Two people lift a 36 kg wheeled robot, one at each end. The tail needs a handle, and something that catches the robot if its nose rears up on a bank. One part does both.

Heights are from the floor, lengths from the drive axle, which lies 123 mm high.

- It joins a steel cross tube, 25 mm square and 200 mm long. The tube's underside is 155 mm high and its middle 127.5 mm behind the axle. A 7 mm hole in that underside, 65 mm left of centre, opens into the hoop's left leg and lets the air out during welding.
- A gloved hand grips it from behind and pulls up with 500 N.
- It touches the ground when the robot has tipped back about its axle by 22 to 30 degrees, no sooner and no later.
- On level ground it clears the turf by at least 45 mm.
- It lives in wet grass, grit and paint.
- 150 are needed a year.

The tipping angle fixes the depth. With its lowest point 50 mm above the floor, the hoop lands after 26 degrees. Ending it 10 mm higher gives about 33 degrees, which is too late. Ending it 10 mm lower gives 21, which is too soon.

A U of round tube gives a grip and a smooth skid in one piece. The legs stand 130 mm apart between centres, which leaves 114 mm for a glove. The bends have a 32 mm radius, twice the tube's diameter, so a plain bending tool makes them.

The tube is 16 × 2 mm. Taken as a simple beam, the bottom sees 500 × 130 / 4 = 16 N m, or 59 MPa, a quarter of what S235 bears. Both ends are cut square to weld under the cross tube, and the powder coat goes on after welding.

The model, in build123d:

```python
"""Tail hoop. The handle by which the tail is lifted. It runs 50 over the turf, and lands as a skid when the nose has risen 26 degrees. The origin is on the floor under the middle of the cross tube, 127.5 behind the axle"""

from build123d import *

FRAME_Z = 155
HOOP_D, HOOP_WALL, HOOP_R, HOOP_HALF, HOOP_Z = 16, 2, 32, 65, 58
CUT = Mode.SUBTRACT

with BuildPart() as hoop:
    with BuildLine(Plane.YZ) as path:
        FilletPolyline((-HOOP_HALF, FRAME_Z), (-HOOP_HALF, HOOP_Z), (HOOP_HALF, HOOP_Z), (HOOP_HALF, FRAME_Z), radius=HOOP_R)
    with BuildSketch(Plane.XY.offset(FRAME_Z)), Locations((0, -HOOP_HALF)):
        Circle(HOOP_D / 2)
        Circle(HOOP_D / 2 - HOOP_WALL, mode=CUT)
    sweep(path=path.wire())

result = hoop.part
```
